Inside a flooded nose, one frame joins sensor drive, nose shell, thruster duct and hull. Datum: its front plane on the axis; x starboard, y up, z aft.
- At z 0: gearcase, M4 at x 46 and 68, y -30 and 12; post, M4 at (-66.8, ±16); float, M4 at (-40, 0), (0, 80); its flat back covers x -60 to 32, y -62 to 62, and x -60 to 19 up to y 94.
- At z 28: duct, M4 at (±27, ±70); its flat pad covers x ±34, y ±88.
- Four rods, M6 at (±94, ±37), shoulders at z 29.5.
- Shell: bore 221 to z 22; M5 at z 9, at 16, 56, 124, 164, 236 and 304° from starboard, upward; 6.5 mm drains at 194 and 346°.
- Covers: inside radius 112, from z 22.
- Cables with plugs fitted, up to 4 mm: (72, ±57), (-72, -57). A 20 mm grommet: (-86, 0).
- Carries up to 11 kg at 2 g, duct and thruster included, and 32 N of thrust. Must drain and vent.
- 40 a year.

The frame stands in water with no pressure across it, and its loads are small: 11 kg at 2 g is 216 N. HDPE does not corrode and is slightly lighter than water, so 28 mm of it costs no buoyancy. It creeps under a tight screw, so the clamped holes are bored for steel limiters: 9 mm at the rods, 6 mm at the M4 screws.

Turning from plate gives the two rims. One is 220.8 across for the shell, the other 223.9 under the covers. The rest is drilled and milled. The gearcase and post holes are counterbored 9 mm deep from behind, which keeps their screw heads below the rear face. The shell's and float's screws get holes for heat-set inserts.

Three 12 mm notches run out to the rim, so a cable lies in sideways with its plug on. The middle stays solid, as the float covers it in front and the duct's pad behind. Two 46 mm holes there would miss the need to drain and vent: each would be a closed pocket of 47 cm³ that fills and empties only by seepage, and the two could hold 0.9 N of air. Nothing has to pass through, and solid HDPE there costs no buoyancy. Holes at y ±103 and at the two drains let water and air out.

The model, in build123d:

```python
"""Head frame."""

from build123d import *

HULL_R = 115
HEAD_SEAM = 256
CONNECTORS = {"tilt": (72, 57), "altimeter": (72, -57), "lamps": (-72, -57), "camera": (-86, 12), "sonar": (-86, -12)}
CABLE_HOLE = (-86, 0)
CABLE_NOTCHES = [CONNECTORS[use] for use in ("tilt", "altimeter", "lamps")]
REGISTER_R = 110.4
HEAD_ANGLES, DRAIN_ANGLES, HEAD_SCREW = (16, 56, 124, 164, 236, 304), (194, 346), 243
FRAME_FACE = 234
FRAME_T = 28
ARM_SINK = 9
FRAME_VENT = 103
FLOAT_SCREWS = [(-40, 0), (0, 80)]
CASE_SCREWS = [(x, y) for x in (46, 68) for y in (-30, 12)]
CABLE_BORE = 20
POST_X = -61.8
POST_T = 10
POST_SCREWS = (-16, 16)
COVER_T = 3
TIE_RODS = [(x, y) for x in (-94, 94) for y in (-37, 37)]
LINER_SCREWS = [(x, y) for x in (-27, 27) for y in (-70, 70)]
CUT = Mode.SUBTRACT
DOWN = (Align.CENTER, Align.CENTER, Align.MAX)
STARBOARD = Rot(0, 90, 0)


def radial(angle, z, r=HULL_R):
    """A place on a cylinder about Z, looking outward."""
    return Rot(0, 0, angle) * Pos(r, 0, z) * STARBOARD


def outline(points, plane=Plane.XZ):
    """A sketch through corners (u, v), or (u, v, radius) where they are rounded."""
    with BuildSketch(plane) as sketch:
        with BuildLine():
            Polyline([p[:2] for p in points], close=True)
        make_face()
        for u, v, radius in (p for p in points if len(p) == 3):
            fillet(sketch.vertices().sort_by_distance((u, v, 0))[0], radius)
    return sketch.sketch


def turned(points, mode=Mode.ADD):
    """Revolves corners (r, z) about Z."""
    revolve(outline(points), Axis.Z, mode=mode)


def drilled(places, d, depth, above=0.2):
    with Locations(*[place * Pos(0, 0, above) for place in places]):
        Cylinder(d / 2, depth + above, align=DOWN, mode=CUT)


def arm_screws():
    return CASE_SCREWS + [(POST_X - POST_T / 2, y) for y in POST_SCREWS]


seam, rim = HEAD_SEAM - FRAME_FACE, HULL_R - COVER_T - 0.05
with BuildPart() as part:
    turned([(0, 0), (REGISTER_R - 1, 0), (REGISTER_R, 1), (REGISTER_R, seam), (rim, seam), (rim, FRAME_T - 0.5), (rim - 0.5, FRAME_T), (0, FRAME_T)])
    drilled([radial(a, HEAD_SCREW - FRAME_FACE, REGISTER_R) for a in HEAD_ANGLES], 6, 13)  # for heat-set inserts
    drilled([radial(a, HEAD_SCREW - FRAME_FACE) for a in DRAIN_ANGLES], 6.5, 22)  # flood ways
    drilled([Rot(0, 0, a) * Pos(96, 0, FRAME_T) for a in DRAIN_ANGLES], 9, FRAME_T)
    drilled([Pos(0, y, FRAME_T) for y in (-FRAME_VENT, FRAME_VENT)], 9, FRAME_T)  # drain and air vent
    drilled([Pos(x, y, FRAME_T) for x, y in TIE_RODS], 9, FRAME_T)  # these screws clamp steel limiters, not the plastic
    drilled([Pos(*CABLE_HOLE, FRAME_T)], CABLE_BORE, FRAME_T)
    with BuildSketch():  # open to the rim, for the cables that come with their plugs
        for x, y in CABLE_NOTCHES:
            SlotCenterPoint((1.2 * x, 1.2 * y), (x, y), 12)
    extrude(amount=FRAME_T, mode=CUT)
    drilled([Pos(x, y, FRAME_T) for x, y in FLOAT_SCREWS], 5, FRAME_T)  # for heat-set inserts
    drilled([Pos(x, y, FRAME_T) for x, y in LINER_SCREWS + arm_screws()], 6, FRAME_T)
    drilled([Pos(x, y, FRAME_T) for x, y in arm_screws()], 9.5, ARM_SINK)

result = part.part
```
